- Cuts cling film or aluminium foil as a hand pushes it along a groove, about 370 mm each way. It must cut in both directions.
- Datum: middle of the blade's lower edge; heights upward, mm.
- The sheet crosses at heights 1.6 to 3.1.
- Below: a guide shoe, its top at height 0.
- Behind: a carrier with two studs of 2.0 mm, 11 apart at height 6.3, whose heads will be formed over the blade to 3.2 mm. Up to height 3.3 the carrier's stem reaches 3.2 either side of the middle, and the edges must be clear of it.
- Room: 9.3 either side, up to height 9.
- Wet hands and food acids; no oil allowed.
- 120,000 a year, at the price of a throwaway part.

Cutting both ways calls for two opposed edges on one flat piece. Each rises at 30 degrees from the end of a 7 mm flat, so it meets the sheet at a slant and slices it. The edges span heights 0 to 3.3 mm, which covers the sheet's level, and they start 0.3 mm outside the stem.

The blade is 18.4 x 8.6 mm, blanked and pierced from 0.4 mm strip. That is the cheapest route at this number, and it keeps the piece flat. Stainless 420 can be hardened to hold an edge, and it resists damp once passivated.

After hardening, both faces of each edge are ground at 12 degrees, which gives a 24 degree wedge. The edges are straight and open at both ends, so the wheel runs right through.

Two 2.1 mm holes drop over the studs with 0.1 mm of play. Their 3.2 mm heads cover them.

The part in FreeCAD (millimetres):

```python
"""Blade, drawn lying flat: heights run along Y, and the face toward the carrier is at z = 0."""

import math
import FreeCAD as App
import Part
from FreeCAD import Vector

BLADE_T, BLADE_LONG, BLADE_H, BLADE_FLAT, EDGE_SLOPE, BEVEL = 0.4, 18.4, 8.6, 7, 30, 12
BLADE_HOLE, BLADE_HOLES = 2.1, ((-5.5, 6.3), (5.5, 6.3))


def lean(height, angle):
    return height * math.tan(math.radians(angle))


BLADE_EDGE = [(BLADE_FLAT / 2, 0), (BLADE_LONG / 2, lean((BLADE_LONG - BLADE_FLAT) / 2, EDGE_SLOPE))]  # the right one of the two


def prism(points, direction):
    return Part.Face(Part.makePolygon([*points, points[0]])).extrude(direction)


def make_blade():
    outline = [(0, 0), *BLADE_EDGE, (BLADE_LONG / 2, BLADE_H), (0, BLADE_H)]
    half = prism([Vector(x, y, 0) for x, y in outline], Vector(0, 0, BLADE_T))

    run = Vector(math.cos(math.radians(EDGE_SLOPE)), math.sin(math.radians(EDGE_SLOPE)), 0)
    across = Vector(-run.y, run.x, 0)
    start = Vector(*BLADE_EDGE[0], BLADE_T / 2) - run * BLADE_LONG
    # the edge is bevelled on both faces
    profile = [(0, 0), (2, lean(2, BEVEL)), (-1, 1), (-1, -1), (2, -lean(2, BEVEL))]
    bevel = prism([start + across * u + Vector(0, 0, v) for u, v in profile], run * (2 * BLADE_LONG))

    half = half.cut(bevel)
    blade = half.fuse(half.mirror(Vector(0, 0, 0), Vector(1, 0, 0))).removeSplitter()
    for x, y in BLADE_HOLES:
        blade = blade.cut(Part.makeCylinder(BLADE_HOLE / 2, BLADE_T + 2, Vector(x, y, -1)))
    return blade


result = make_blade()
Part.show(result)
```
